In the bucket of a table tennis robot, balls can arch and stop flowing. Two springy stirrers at each end of the feed shaft break the arches up, and this hub carries one such pair.

Positions are from the stirrers' plane, outward along the shaft.
- Shaft: 6 mm with a flat 2.3 mm from its axis. It ends at +3.5 mm, with an M3 thread for a clamping screw.
- The hub bears on a neighbour at -13.5 mm, and the screw clamps it there.
- Stirrers: close-wound springs, 7 mm outside, set opposite each other with their inner ends 5 mm from the axis. They stand at 45° to the flat.
- Each tip may be pushed with 2.6 N, 64 mm from the axis.
- The same piece serves both ends of the shaft: 20,000 a year, running dry among balls.

The springs have to hold by friction alone, so the hub needs a plastic that stays springy and grips for years: acetal, moulded.

Two stubs of 10.6 mm reach out to a radius of 13 mm. Their sockets are 8 mm deep and 6.92 mm wide, so a 7 mm spring is twisted in with 0.08 mm of squeeze. A tip load bends the spring with 2.6 x 51 = 133 N mm at the mouth, which the 8 mm of depth holds.

The boss runs back to the neighbour at -13.5 mm, whose face keeps the clamped hub square. The D-shaped bore tapers for moulding, from 0.24 mm of play a side at its mouth to 0.06 mm at its floor, so it fits the shaft closely only near the floor. Its floor lies at 3.7 mm, 0.2 mm beyond the shaft's end, so the screw always clamps the hub. A 2.3 mm floor carries the screw head.

With the flat at 45° to the sockets, a hub turned round for the other end sets its stirrers crosswise to the first pair.

CAD program (build123d, mm):

```python
"""Stirrer hub."""

import math
from functools import cache
from build123d import *

DRAFT = 0.6
CLEAR = {2.2: 2.5, 2.5: 2.8, 2.9: 3.2, 3: 3.4, 3.5: 3.9, 4: 4.2, 5: 5.4, 6: 6.3}
LEAD_IN = 0.4
HUB_R = 13
HUB_HALF = 5.5
SOCKET_FLOOR = 5
STIRRER_BOSS = 13.5
COIL_D = 7
STIRRER_ANGLES = (0, 180)
STIRRER_PHASE = 45
SHAFT_D = 6
SHAFT_FLAT = 2.3
SPACER_D = 10


def sin(angle):
    return math.sin(math.radians(angle))


def cos(angle):
    return math.cos(math.radians(angle))


def tan(angle):
    return math.tan(math.radians(angle))


def polar(radius, angle, centre=(0, 0)):
    return centre[0] + radius * cos(angle), centre[1] + radius * sin(angle)


def upright(edges):
    face = Face(Wire(edges))
    return face if face.normal_at().Z > 0 else Face(Wire([edge.reversed() for edge in edges[::-1]]))


def outline(*corners):
    """A face through corners (x, y), or (x, y, radius) where one is rounded."""
    points, turns = [Vector(c[0], c[1]) for c in corners], []
    for k, (point, corner) in enumerate(zip(points, corners)):
        if len(corner) > 2 and corner[2]:
            back, on = (points[k - 1] - point).normalized(), (points[(k + 1) % len(points)] - point).normalized()
            half = back.get_angle(on) / 2
            reach, rise = corner[2] / tan(half), corner[2] / sin(half) - corner[2]
            turns.append([point + back * reach, point + (back + on).normalized() * rise, point + on * reach])
        else:
            turns.append([point])
    return joined(turns)


def joined(turns):
    """A face from points and three-point arcs, with straight lines between them."""
    edges = []
    for turn, following in zip(turns, turns[1:] + turns[:1]):
        if len(turn) == 3:
            edges.append(Edge.make_three_point_arc(*turn))
        if (Vector(turn[-1]) - Vector(following[0])).length > 1e-6:
            edges.append(Edge.make_line(turn[-1], following[0]))
    return upright(edges)


def arc(radius, start, end, centre=(0, 0)):
    return [polar(radius, angle, centre) for angle in (start, (start + end) / 2, end)]


def prism(face, z0, z1, draft=0.0):
    """The face drawn from z0 to z1, narrowing by the draft."""
    height = abs(z1 - z0)
    solid = Solid.extrude_taper(face, (0, 0, height), draft) if draft else Solid.extrude(face, (0, 0, height))
    return Pos(0, 0, z0) * (solid if z1 > z0 else solid.mirror(Plane.XY))


def rod(diameter, start, end, draft=0.0):
    way = Vector(end) - Vector(start)
    plane = Plane(start, z_dir=way)
    if draft:
        return Solid.make_cone(diameter / 2, diameter / 2 - way.length * tan(draft), way.length, plane)
    return Solid.make_cylinder(diameter / 2, way.length, plane)


def turned(*profile):
    """The solid of a profile (radius, z) about z."""
    return Solid.revolve(Plane.XZ * outline(*profile), 360, Axis.Z)


def pocket(face, z0, z1, draft=DRAFT, on=Plane.XY):
    add(on * prism(face, z0, z1, draft), mode=Mode.SUBTRACT)


def bosses(diameter, places, z0, z1, draft=DRAFT):
    add([rod(diameter, (*at, z0), (*at, z1), draft) for at in places])


def holes(diameter, places, z0, z1, draft=0.0):
    add([rod(diameter, (*at, z0), (*at, z1), draft) for at in places], mode=Mode.SUBTRACT)


def cut(*solids):
    add(list(solids), mode=Mode.SUBTRACT)


def aim(at, way):
    return Plane(at, z_dir=way).location


def d_bore(play):
    """The section of the feed shaft at its flats."""
    radius, flat = SHAFT_D / 2 + play, SHAFT_FLAT + play
    edge = math.degrees(math.acos(flat / radius))
    return joined([arc(radius, edge, 360 - edge)])


def seat_on_shaft(mouth, end, flat_at=0, taper=0.0):
    """The bore has its play at the far end, and a lead-in at the mouth."""
    play = 0.06 + abs(end - mouth) * tan(taper)
    for more, depth, draft in ((0, end - mouth, taper), (LEAD_IN, math.copysign(LEAD_IN + 0.1, end - mouth), 45)):
        pocket(Rot(0, 0, flat_at) * d_bore(play + more), mouth, mouth + depth, draft)


def spoke(angle, radius=0):
    """A frame on a stirrer, with z outward."""
    return Rot(0, 0, angle) * aim((radius, 0, 0), (1, 0, 0))


def coil_socket(angle, past=0):
    r = COIL_D / 2 - 0.04
    return spoke(angle) * turned((0, SOCKET_FLOOR), (r, SOCKET_FLOOR), (r, HUB_R - LEAD_IN), (r + LEAD_IN, HUB_R), (r + LEAD_IN, HUB_R + 1 + past), (0, HUB_R + 1 + past))


def spokes(angles):
    """Sockets into which the springs are twisted."""
    add([spoke(angle) * rod(2 * HUB_HALF - 0.4, (0, 0, 0), (0, 0, HUB_R)) for angle in angles])
    cut(*(coil_socket(angle) for angle in angles))


STIRRER_FLOOR, STIRRER_CAP = 3.7, 6


@cache
def make_stirrer_hub():
    with BuildPart() as hub:
        for end in (-STIRRER_BOSS, STIRRER_CAP):
            bosses(SPACER_D + 0.2, [(0, 0)], 0, end, 1)
        spokes(STIRRER_ANGLES)
        seat_on_shaft(-STIRRER_BOSS, STIRRER_FLOOR, STIRRER_PHASE, DRAFT)
        holes(CLEAR[3], [(0, 0)], STIRRER_FLOOR, STIRRER_CAP)
    return hub.part


result = make_stirrer_hub()
```
